This part carries a motor's stator and bearings on a drone's arm. Heights are from the arm face, angles from the lead outlet. The arm's four M3 screws lie on a 25 mm circle at 45°. The stator, bore 16 mm, stands from 9.3 to 24.3 mm, with a 1.5 mm key pin at 9 mm radius and 180°. Coil ends hang 2.1 mm lower, 3.5 mm beyond radius 16 mm.

Two 13 × 5 mm bearings start at 4.7 and 20.1 mm, a 0.8 mm spring under the front one and a spacer 10.5 mm across between. A rotor ring, 45 mm outside and 43.1 mm inside, starts at 8.4 mm. Three 3.2 mm sleeved leads, 4 mm apart at 4.1 mm height, join the coils from 9.5 mm radius and leave through a seal squeezed to 14.4 mm. Loads: 0.6 N m and 30 N off the arm, in rain at 130 °C. 3,000 a year.

The air gap depends on the stator running true to the bearings, so column, shoulder and both seats are turned in one chucking (the rear one by a back-boring tool, through the rib's 11 mm bore), from 6061-T6 bar that also carries heat away. The column is 15.98 mm, which leaves room for adhesive, and an undercut lets the stack sit down on its shoulder.

A rib between the seats stops the rear bearing against the thrust and backs the front spring. The rear seat is 12.99 mm for a light press with retaining compound; the front is 13.01 mm so that its bearing slides. From 20 to 130 °C the rear seat outgrows its steel bearing by 13 × 0.0000115 × 110 = 0.016 mm, more than the 0.01 mm press, so the compound, a grade for 180 °C, holds the bearing when hot.

The arm holes are blind. Their drill points stop 0.85 mm below the dish floor, so no screw reaches the coils. A trough at 5.2 mm clears the deepest coil ends by about 0.6 mm. The milled lead channel has two drains in its floor, which open 0.8 mm off the arm. A lip enters the rotor ring by 0.4 mm against splashes, and the rim's groove adds cooling surface.

The part in CadQuery (millimetres):

```python
"""Base. Finned dish with the bearing column; z = 0 is the mounting face."""

import math
import cadquery as cq

BODY_D = 45
GROOVE_DEPTH = 1.2  # cooling groove in the rim
EDGE = 0.1  # edge break of the rim
LEAD_IN = 0.3  # chamfer of seats and spigots
M3 = 3
M3_CORE = 2.5
M3_MOUTH = 3.4
DRILL_POINT = 140
STATOR_BORE = 16
KEY_D = 1.5
KEY_RADIUS = 9
KEY_ANGLE = 180
RING_BORE = 43.1
BEARING_D = 13
BEARING_W = 5
WAVE_FITTED = 0.8
PAD_D, PAD_H = 32, 3  # mounting boss, deep enough for blind holes
HEEL_D, HEEL_H = 41.5, 1.7
BASE_FIN, BASE_GROOVE = 0.9, 1.4
RIM_Z = PAD_H + HEEL_H
RIM_H = RIM_Z + 2 * BASE_FIN + BASE_GROOVE
FLOOR, DISH_D, DISH_R = 6.6, 40.4, 0.5
TROUGH_D, TROUGH_Z = 30.6, 5.2  # room for the second layer's end turns; it drains into the lead channel
LIP_D, LIP_H = RING_BORE - 0.8, RIM_H + 0.9  # stepped gap inside the ring
SHOULDER_D, STACK_Z = 20.8, 9.3  # the stator's stop
COLUMN_D, COLUMN_H = STATOR_BORE - 0.02, 25.3  # h6, with play for adhesive
UNDERCUT_W, UNDERCUT_D = 1, 15.6  # lets the stack seat on its shoulder
REAR_SEAT_D = BEARING_D - 0.01  # light press fit with retaining compound
FRONT_SEAT_D = BEARING_D + 0.01  # about 13 G6: a sliding fit, greased
REAR_BEARING_Z, FRONT_BEARING_Z = 4.7, 20.1
RIB_BORE, RECESS_D, RECESS_H = 11, 13.6, 4.1
MOUNT_CIRCLE, MOUNT_ANGLE = 25, 45  # arm mount, 4 x M3 on a 25 mm circle
MOUNT_THREAD, MOUNT_DRILL = 4.5, 5.3  # blind, so that no screw can reach the winding
WELL_X, WELL_W, WELL_FLOOR, WELL_R = 8.8, 14.4, 2, 2.6  # channel for the winding's ends, splices and grommet
SPOUT_W, SPOUT_Z, SPOUT_R = 17, 0.8, 4.5  # the channel's outside, which stands off the arm
DRAIN_D, DRAIN_X = 2.5, 18  # two holes in the channel's floor, between the splices
LEAD_PITCH = 4
RIB_Z, RIB_TOP = REAR_BEARING_Z + BEARING_W, FRONT_BEARING_Z - WAVE_FITTED


def polar(radius, angle, z=0):
    a = math.radians(angle)
    return (radius * math.cos(a), radius * math.sin(a), z)


def corners(*spots):
    """A filter for the vertices of a sketch that lie at these spots."""
    return lambda v: any((v.Center() - cq.Vector(x, y, 0)).Length < 1e-4 for x, y in spots)


def point_depth(d):
    """The length of a drill's cone."""
    return d / 2 / math.tan(math.radians(DRILL_POINT / 2))


def tapped_hole(thread, drilled):
    """The room of a blind, countersunk M3 hole that goes up from z = 0."""
    return (
        cq.Workplane("XZ")
        .polyline([(0, 0), (M3_MOUTH / 2, 0), (M3 / 2, (M3_MOUTH - M3) / 2), (M3 / 2, thread),
                   (M3_CORE / 2, thread), (M3_CORE / 2, drilled), (0, drilled + point_depth(M3_CORE))])
        .close()
        .revolve(360, (0, 0), (0, 1))
    )


section = (
    cq.Sketch()
    .polygon([(RECESS_D / 2, 0), (PAD_D / 2, 0), (PAD_D / 2, SPOUT_Z), (HEEL_D / 2, SPOUT_Z), (HEEL_D / 2, RIM_Z),
              (BODY_D / 2, RIM_Z), (BODY_D / 2, RIM_Z + BASE_FIN), (BODY_D / 2 - GROOVE_DEPTH, RIM_Z + BASE_FIN),
              (BODY_D / 2 - GROOVE_DEPTH, RIM_Z + BASE_FIN + BASE_GROOVE), (BODY_D / 2, RIM_Z + BASE_FIN + BASE_GROOVE),
              (BODY_D / 2, RIM_H), (LIP_D / 2, RIM_H), (LIP_D / 2, LIP_H), (DISH_D / 2, LIP_H),
              (DISH_D / 2, TROUGH_Z), (TROUGH_D / 2, TROUGH_Z), (TROUGH_D / 2, FLOOR),
              (SHOULDER_D / 2, FLOOR), (SHOULDER_D / 2, STACK_Z), (UNDERCUT_D / 2, STACK_Z), (UNDERCUT_D / 2, STACK_Z + UNDERCUT_W),
              (COLUMN_D / 2, STACK_Z + UNDERCUT_W), (COLUMN_D / 2, COLUMN_H),
              (FRONT_SEAT_D / 2, COLUMN_H), (FRONT_SEAT_D / 2, RIB_TOP), (RIB_BORE / 2, RIB_TOP),
              (RIB_BORE / 2, RIB_Z), (REAR_SEAT_D / 2, RIB_Z),
              (REAR_SEAT_D / 2, RECESS_H + (RECESS_D - REAR_SEAT_D) / 2), (RECESS_D / 2, RECESS_H), (RECESS_D / 2, 0)])
    .vertices()
    .filter(corners((DISH_D / 2, TROUGH_Z), (TROUGH_D / 2, TROUGH_Z), (SHOULDER_D / 2, FLOOR)))
    .fillet(DISH_R)
    .reset()
    .vertices()
    .filter(corners((RECESS_D / 2, 0), (PAD_D / 2, 0), (HEEL_D / 2, SPOUT_Z), (LIP_D / 2, LIP_H),
                    (COLUMN_D / 2, COLUMN_H), (FRONT_SEAT_D / 2, COLUMN_H)))
    .chamfer(LEAD_IN)
    .reset()
    .vertices()
    .filter(corners((BODY_D / 2, RIM_Z), (BODY_D / 2, RIM_H)))
    .chamfer(EDGE)
    .reset()
)
base = cq.Workplane("XZ").placeSketch(section).revolve(360, (0, 0), (0, 1))

# the heel is cut back round the mounting boss and the spout
foot = (
    cq.Workplane("XY")
    .circle(PAD_D / 2)
    .extrude(PAD_H)
    .union(cq.Workplane("XY").box(BODY_D, SPOUT_W, PAD_H, centered=(False, True, False)))
    .edges("|Z")
    .edges("<X")
    .fillet(SPOUT_R)
)
base = base.cut(cq.Workplane("XY").circle(BODY_D / 2).extrude(PAD_H).cut(foot))

# lead channel and its drains
well = (
    cq.Workplane("XY", origin=(WELL_X, 0, WELL_FLOOR))
    .box(BODY_D / 2, WELL_W, STACK_Z, centered=(False, True, False))
    .edges("|Z")
    .fillet(WELL_R)
)
drains = (
    cq.Workplane("XY")
    .pushPoints([(DRAIN_X, -LEAD_PITCH / 2), (DRAIN_X, LEAD_PITCH / 2)])
    .circle(DRAIN_D / 2)
    .extrude(WELL_FLOOR)
)
base = base.cut(well).cut(drains)

# arm mount and the key pin's hole
mount_hole = tapped_hole(MOUNT_THREAD, MOUNT_DRILL).val()
base = base.cut(
    cq.Workplane("XY")
    .polarArray(MOUNT_CIRCLE / 2, MOUNT_ANGLE, 360, 4)
    .eachpoint(lambda loc: mount_hole.moved(loc))
)
base = (
    base.copyWorkplane(cq.Workplane(cq.Plane(polar(KEY_RADIUS, KEY_ANGLE), (1, 0, 0), (0, 0, -1))))
    .pushPoints([(0, 0)])
    .cskHole(KEY_D, KEY_D + 2 * LEAD_IN, 90, STACK_Z)
)

result = base
```
